A geared motor that feeds pallets must sit low between two cross ties, with its feet 25 mm above the floor, level with the ties' undersides. From the midpoint between the ties and the motor's output face, the ties' inner edges are at 115 mm on each side; two legs narrow the gap to 110 mm each side, from 19 mm in front of that face to 41 mm behind it; the feet, 170 mm wide, take four M10 bolts at 70 mm each side, 25 and 115 mm behind it. The motor must slide 10 mm each way along the line between the ties, its chain, 44 mm in front of the face, pulls 5.4 kN at rated torque, 28 degrees upward from that line and up to 128 mm above the feet, and 8 mm thick nut pieces lie below; 40 are needed a year. The ties are 50 mm high. Behind the plate the motor's terminal box reaches 114 mm to the side away from the chain's pull, from 43 mm above the feet upward.

With the feet level with the ties' undersides, the support has to pass beneath the ties. A flat plate does it without a bend: 300 mm wide, it laps 35 mm under each tie and is welded there.

The legs stand in the way near the output face. So the plate narrows to 210 mm for its front 50 mm, which leaves 5 mm to each leg, and widens again just behind them.

The chain tips the motor with up to 610 N m. The ties take this as two opposed forces of 2.7 kN. The chain also lifts the motor with 2.5 kN, half at each tie, so that one tie is pushed up with 3.9 kN. The plate is free over at most 40 mm. The chain runs in front of the laps, so their front corners see most, roughly 200 MPa in 9.5 mm mild steel; that is to be tested. That thickness and the nut pieces leave about 7 mm to the floor.

Four slots give the 10 mm of travel each way. With its terminal box at the side, the motor could not use it: the box meets the tie after 1 mm on the side away from the chain's pull, which is the way that tightens the chain, so 9 mm would be missing. The motor's designer is therefore asked to order this motor with its terminal box on top. There the box, 47 mm to each side of the motor's middle, keeps 115 - 47 - 10 = 58 mm from either tie at the end of the travel, and the hooks of the pallet pusher pass 11 mm beside it. The plate is the same for both. Outline and slots are laser-cut in one setting, and the plate is painted with the frame.

CAD program (build123d, mm):

```python
"""Feed motor plate."""

from functools import cache
from build123d import *

T10 = 9.53
CLEAR = {4: 4.5, 5: 5.5, 6: 6.6, 8: 9, 10: 11, 12: 13.5, 16: 17.5, 20: 22}  # ISO 273
GEARMOTOR_FEET = [(x, z) for x in (-70, 70) for z in (-25, -115)]
MOTOR_SLIDE = 10
STEEL = "mild steel S235"
GREY = "#d3d5d9 paint"
FEED_LEGS = (2426, 2706, 4745)
pieces = {}


def listed(entry):
    def register(make):
        folder = make.__name__.removeprefix("make_")
        pieces[folder.replace("_", " ").capitalize()] = entry if "bought" in entry else {"folder": folder, **entry}
        return cache(make)
    return register


def made(finish, material=STEEL, **more):
    return listed({"material": material, "finish": finish, **more})


def outline(corners, radius=0):
    """A face from its corners, all rounded alike."""
    face = Face(Wire.make_polygon(corners))
    face = face if face.normal_at().Z > 0 else -face
    return face.fillet_2d(radius, face.vertices()) if radius else face


def oblong(x0, x1, y0, y1, radius=0):
    return outline([(x0, y0), (x1, y0), (x1, y1), (x0, y1)], radius)


def slots(screw, spots, travel, upright=False):
    """Windows in which screws slide so far each way, along x or y."""
    r = CLEAR[screw] / 2
    dx, dy = (r, r + travel) if upright else (r + travel, r)
    return [oblong(x - dx, x + dx, y - dy, y + dy, r - 0.1) for x, y in spots]


def plate(face, thickness, *holes, windows=()):
    """A flat piece on z = 0; holes are (diameter, spots)."""
    with BuildPart() as part:
        with BuildSketch():
            add(face)
            for window in windows:
                add(window, mode=Mode.SUBTRACT)
            for d, spots in holes:
                with Locations(*spots):
                    Circle(d / 2, mode=Mode.SUBTRACT)
        extrude(amount=thickness)
    return part.part


@made(GREY)
def make_feed_motor_plate():
    wide = (FEED_LEGS[1] - FEED_LEGS[0]) / 2 + 10
    half = [(wide - 45, -5), (wide - 45, 45), (wide, 45), (wide, 145)]
    return plate(outline(half + [(-x, y) for x, y in half[::-1]], 5), T10, windows=slots(10, [(x, -z) for x, z in GEARMOTOR_FEET], MOTOR_SLIDE))


result = make_feed_motor_plate()
```
